A small ducted rotor pushes the left side of a wind tunnel model forward. Only one of this hand is built; it turns counter-clockwise seen from behind, at up to 9,700 rpm.

Take the hub's foot as datum, z aft. The hub's flange is 52 mm across and 7 mm thick, with four M4 threads on a 38 mm circle; a 20 mm pilot follows. A clamp plate bears at z 15. The 92 mm spinner sits at the same height, clocked by a 2.5 mm pin at radius 43 mm. Ahead, a 92 mm nacelle and three struts end at z 1. The ring round the rotor is 216 mm inside, straight from z −6 to 13.

The motor gives 1.2 N m. We want at least 15 N of thrust in a 40 m/s wind.

The rotor works in fast air, so its blades stand steep: 43° at radius 58 mm, falling to 32° at the tip. At 40 m/s I expect 18 N from 1.15 N m, still to be tested.

Five narrow blades, at most 23 mm wide, share the load. Their tips turn at radius 105.7 mm, which leaves 2.3 mm to the ring. The struts are close ahead, so the middle of each blade is raked up to 2 mm aft. This puts the leading edges about 3 mm behind the struts; unraked, little more than 1 mm would be left.

Disc and blades are milled from one piece of 7075-T6. At 1,016 rad/s a blade of 8 g pulls about 600 N, or 13 MPa on its smallest inner section of 46 mm².

The disc, 92 mm across, continues the nacelle's line. It starts at z 3, clear of the nacelle, and is recessed 53 mm wide over the hub's flange.

The model, in build123d:

```python
"""Pusher rotor CCW."""

import functools
import math
from build123d import *

CLEARANCE = {3: 3.4, 4: 4.5, 5: 5.5, 6: 6.6, 8: 9, 10: 11, 16: 17.5}  # ISO 273, medium
PRESS = 0.02
HUB_FLANGE = 52
HUB_THICK = 7
HUB_PILOT = 20
HUB_CIRCLE = 38
CAP_PIN = (2.5, 8)
CAP_PIN_INSET = 3
DISC_BOTTOM, DISC_TOP = 3, 15  # the rotor's centre disc, from the hub's foot
NACELLE = 92
PUSHER_BLADES = 5
PUSHER_BLADE = [(41, 17, 30, 5.4, 0), (49, 14, 31, 4.2, 0), (58, 19, 43, 3.4, 1), (70, 23, 42, 3, 2), (86, 23, 37, 2.6, 1.5), (100, 18, 33, 2.2, 0.5), (105.5, 13, 32, 2, 0)]  # radius, chord, pitch in degrees, thickness, rake along z
DOWN = (Align.CENTER, Align.CENTER, Align.MAX)


def circle_of(diameter, count=4, start=45):
    return [(diameter / 2 * math.cos(a), diameter / 2 * math.sin(a)) for a in (math.radians(start + 360 * k / count) for k in range(count))]


def at(points, z=0):
    return [Pos(x, y, z) for x, y in points]


def drill(places, diameter, depth):
    """Holes from each place down its z. A tapped hole is drawn at the thread's major diameter."""
    with Locations(*places):
        Cylinder(diameter / 2, depth, align=DOWN, mode=Mode.SUBTRACT)


def turned(*points):
    """The half section of a round piece, as (radius, z), with z along its axis."""
    with BuildSketch(Plane.XZ) as section:
        Polygon(*points, align=None)
    return section.sketch


def half_thickness(s):
    """NACA four-digit thickness at s of the chord, for a section of thickness 1."""
    return 5 * (0.2969 * math.sqrt(s) - 0.126 * s - 0.3516 * s**2 + 0.2843 * s**3 - 0.1036 * s**4)


def aerofoil(point):
    """A closed section through point(turn, face): turn runs from 0 at the nose to 1 at the trailing edge, face is 1 above and -1 below. The trailing edge is rounded."""
    steps, faces = 16, []
    for face in (1, -1):
        ways = [(point(b, face) - point(a, face)) * (1e5 / steps) for a, b in ((0, 1e-5), (1 - 1e-5, 1))]
        faces.append(Edge.make_spline([point(k / steps, face) for k in range(steps + 1)], ways, parameters=list(range(steps + 1)), scale=False))
    upper, lower = (edge @ 1 for edge in faces)
    aft = (faces[0] % 1 + faces[1] % 1).normalized()
    return Wire([*faces, Edge.make_three_point_arc(upper, (upper + lower) / 2 + aft * 0.4 * (upper - lower).length, lower)])


def along_chord(turn):
    """Points crowd at the nose, where the section curves most."""
    return (1 - math.cos(turn * 0.85 * math.pi)) / (1 - math.cos(0.85 * math.pi))


def cap_pin(disc, z):
    """Clocks a cap or spinner, so that it goes back as it was balanced"""
    return Pos(0, disc / 2 - CAP_PIN_INSET, z)


def blade_section(lift, radius, chord, pitch, thickness, rake=0):
    """For a blade along x that moves toward +y; lift is 1 for thrust along z, -1 against it."""
    def point(turn, face):
        s = along_chord(turn)
        ahead, above = (0.42 - s) * chord, 0.12 * chord * s * (1 - s) + face * (thickness * half_thickness(s) + 0.4 * s)
        ahead, above = tuple(Vector(ahead, above).rotate(Axis.Z, pitch))[:2]
        return Vector(radius, ahead, (DISC_BOTTOM + DISC_TOP) / 2 + rake + lift * above)

    return Face(aerofoil(point))


@functools.cache
def rotor(rows, blades, disc, bulge, lift):
    """One piece that turns counter-clockwise about z."""
    with BuildPart() as blade:
        loft([blade_section(lift, *row) for row in rows])
    with BuildPart() as part:
        rim = [(disc / 2 + bulge, z) for z in (DISC_BOTTOM + 4, DISC_TOP - 4) if bulge]
        revolve(turned((0, DISC_BOTTOM), (disc / 2, DISC_BOTTOM), *rim, (disc / 2, DISC_TOP), (0, DISC_TOP)), Axis.Z)
        with PolarLocations(0, blades, 45 if blades == 4 else 30):
            add(blade.part)
        drill([Pos(0, 0, HUB_THICK)], HUB_FLANGE + 1, HUB_THICK)
        drill([Pos(0, 0, DISC_TOP)], HUB_PILOT, DISC_TOP)
        drill(at(circle_of(HUB_CIRCLE), DISC_TOP), CLEARANCE[4], DISC_TOP)
        drill([cap_pin(disc, DISC_TOP)], CAP_PIN[0] - PRESS, 7)
    return part.part


result = rotor(tuple(PUSHER_BLADE), PUSHER_BLADES, NACELLE, 0, -1)
```
